A mask dispenser's belt runs on a driven roller, and this shaft turns it. Measure along the shaft from the roller's middle, positive toward the pulley.

The roller has an 8 mm bore and an M4 set screw at 0. Two ball bearings with 8 mm bores sit in the side plates, from 55.9 to 60.9 on either side. Their inner rings must turn with the shaft. A timing pulley with an 8 mm bore lies from 62.5 to 78.5, with an M3 set screw at 66.25 on the same side as the roller's. A guard's inner face is at 80.

Peak torque is 1 N m, and the timing belt then pulls sideways with about 160 N at 73.5. The machine works indoors, near a disinfectant spray. We build ten a year.

Everything on this shaft has an 8 mm bore, so it is drawn almost plain: stainless 303 bar, ground to two diameters 0.025 mm apart, faced to length, with only two flats milled. Stainless stands up to the spray.

It runs from -62 to 79, 141 mm in all. That covers both bearings and the whole pulley, and stops 1 mm short of the guard. Up to 61.5 the diameter is ground 0.005 mm over 8, a light press in the inner rings, and 0.5 mm chamfers start them.

Both flats are 0.5 mm deep and face the same way. One is 12 mm long under the roller's set screw. The other runs from 62.5 to the end, so the pulley can be shifted to line up its belt. A single diameter would prevent that: the shaft would be 0.005 mm over the pulley's bore too, and the bearing on that side would have to be forced over 18 mm of the pulley's seat before it reached its own. So the shaft is ground to 7.98 mm diameter from 61.5 to the end: the bearing passes freely and the pulley slides.

The belt pulls 15 mm outside the bearing's middle: 160 x 15.1 / 50.3 mm³ = 48 MPa in bending. Torsion adds 10 MPa. Both are low for this steel.

The model, in CadQuery:

```python
"""Drive shaft."""

import cadquery as cq

FLAT = 0.5
K5 = 0.005
SLIP = 0.02  # the pulley slides on its seat, and a bearing passes over it
SHAFT_D = 8
PULLEY_X = 62.5
SLIP_X = 61.5  # between the bearing and the pulley
DRIVE_SHAFT_X = (-62, 79)
ROLLER_FLAT_L = 12


def block(x0, x1, y0, y1, z0, z1):
    return cq.Workplane("XY").box(x1 - x0, y1 - y0, z1 - z0, centered=False).translate((x0, y0, z0))


def turn_x(points):
    """Revolves (x, radius) about the x axis."""
    return cq.Workplane("XY").polyline(points).close().revolve(360, (0, 0, 0), (1, 0, 0))


(x0, x1), r, fit, slip_r = DRIVE_SHAFT_X, SHAFT_D / 2, (SHAFT_D + K5) / 2, (SHAFT_D - SLIP) / 2
result = (
    turn_x([(x0, 0), (x0, fit - 0.5), (x0 + 0.5, fit), (SLIP_X, fit), (SLIP_X, slip_r), (x1 - 0.5, slip_r), (x1, slip_r - 0.5), (x1, 0)])
    .cut(block(-ROLLER_FLAT_L / 2, ROLLER_FLAT_L / 2, r - FLAT, r + 1, -r, r))
    .cut(block(PULLEY_X, x1, r - FLAT, r + 1, -r, r))
)
```
